The hollow wing of a toy aircraft is open underneath, and lamp leads lie inside. A cover has to hide them and keep children's fingers out.

With x forward and y outward from the aircraft's centre plane:
- The wing's edges lie at x −18.6 and 35.2 (y 45), −21.5 and 28 (y 55), −32 and 10 (y 80), −41.6 and −6.6 (y 103), −45.5 and −15 (y 111). Its skin is 1.8 mm thick. The root is at y 35.5.
- The underside is a plane that falls 0.075 mm per mm forward and rises 0.05 mm per mm outward.
- A pylon 12 mm wide, centred on y 71.5, passes through from x −15 to beyond the leading edge.
- Posts for 2.2 mm tapping screws stand at x 8, y 50 and x −14, y 85. They end 1.2 mm above the underside plane.
- No working load; removal only with a tool. 100,000 a year.

The cover carries nothing, so it is a 1 mm ABS plate, moulded flat in the slope of the wing's underside. It lies inside the wing's rim, its outer face level with the underside.

The pylon would cut a plain cover in two. Here a 13 mm wide notch, open at the leading edge, goes round it, so one plate and two screws do for the whole wing. The strip behind the notch joins the inner and outer parts.

The plate keeps about 3 to 4 mm inside the wing's outline at the leading and trailing edges, which clears the 1.8 mm skin. It runs from y 36 to y 112.8.

At each screw the plate thickens to a disc 6 mm across and 1.5 mm thick, square to the screw and not to the slope. The head then seats flat, and the disc's upper face meets the post. The holes are 2.4 mm.

The part in CadQuery (millimetres):

```python
"""Wing cover left."""

import math
import cadquery as cq

CLEAR_D = 2.4
WING = [
    (35.5, -17, 42, 11.8, 0.42), (45, -18.6, 35.2, 11.2, 0.4), (55, -21.5, 28, 10.4, 0.36), (80, -32, 10, 8.2, 0.28),
    (103, -41.6, -6.6, 6.6, 0.2), (111, -45.5, -15, 6, 0.2), (115.5, -47.5, -25, 5.2, 0.2), (118, -47, -37, 4, 0.2),
]
WING_Z, WING_PITCH, WING_RISE = 42.5, 0.075, 0.05  # the flat underside, and its slopes
WING_COVER_ROOT, WING_COVER_T = 36, 1
WING_COVER_SCREWS = [(8, 50), (-14, 85)]
POD_Y = 71.5
PYLON_REAR = -15
PYLON_HALF = 6
PYLON_R = 3.4  # the rear corners of the pylon's notch


def wing_base(x, y):
    return WING_Z - WING_PITCH * x + WING_RISE * (y - WING[0][0])


def on_base(x, y):
    """The point of the wing's sloped underside at x, y."""
    return cq.Vector(x, y, wing_base(x, y))


def cover_seat(at):
    return wing_base(*at) + 1.2


def make_wing_cover_left():
    rear = [(r[1] + 2.9, r[0]) for r in WING[1:-2]]
    front = [(r[2] - 3.8, r[0]) for r in WING[-3:3:-1]]
    side = PYLON_HALF + 0.5
    low, high = POD_Y - side, POD_Y + side
    back = PYLON_REAR - 0.6
    bend = back + PYLON_R
    mid = PYLON_R * (1 - math.sqrt(0.5))

    # the outline, from the notch's lower side round to its upper side
    corners = [
        (bend, low), (17.7, low), (25, 55), (38.8, WING_COVER_ROOT), (-14.4, WING_COVER_ROOT), *rear,
        (-43.2, 112.8), (-24, 112.8), *front, (8.4, high), (bend, high),
    ]
    points = [on_base(*c) for c in corners]
    edges = [cq.Edge.makeLine(a, b) for a, b in zip(points, points[1:])]
    # the rounded rear end of the notch
    edges += [
        cq.Edge.makeThreePointArc(points[-1], on_base(back + mid, high - mid), on_base(back, high - PYLON_R)),
        cq.Edge.makeLine(on_base(back, high - PYLON_R), on_base(back, low + PYLON_R)),
        cq.Edge.makeThreePointArc(on_base(back, low + PYLON_R), on_base(back + mid, low + mid), points[0]),
    ]
    face = cq.Face.makeFromWires(cq.Wire.assembleEdges(edges))
    cover = cq.Workplane(obj=cq.Solid.extrudeLinear(face, cq.Vector(0, 0, WING_COVER_T)))

    for at in WING_COVER_SCREWS:
        seat = cover_seat(at)
        cover = cover.cut(cq.Workplane("XY", origin=(*at, seat - 3)).circle(5 / 2).extrude(4))
        cover = cover.union(cq.Workplane("XY", origin=(*at, seat - 1.5)).circle(6 / 2).extrude(1.5))
    return cover.cut(
        cq.Workplane("XY", origin=(0, 0, 35)).pushPoints(WING_COVER_SCREWS).circle(CLEAR_D / 2).extrude(20)
    )


result = make_wing_cover_left()
```
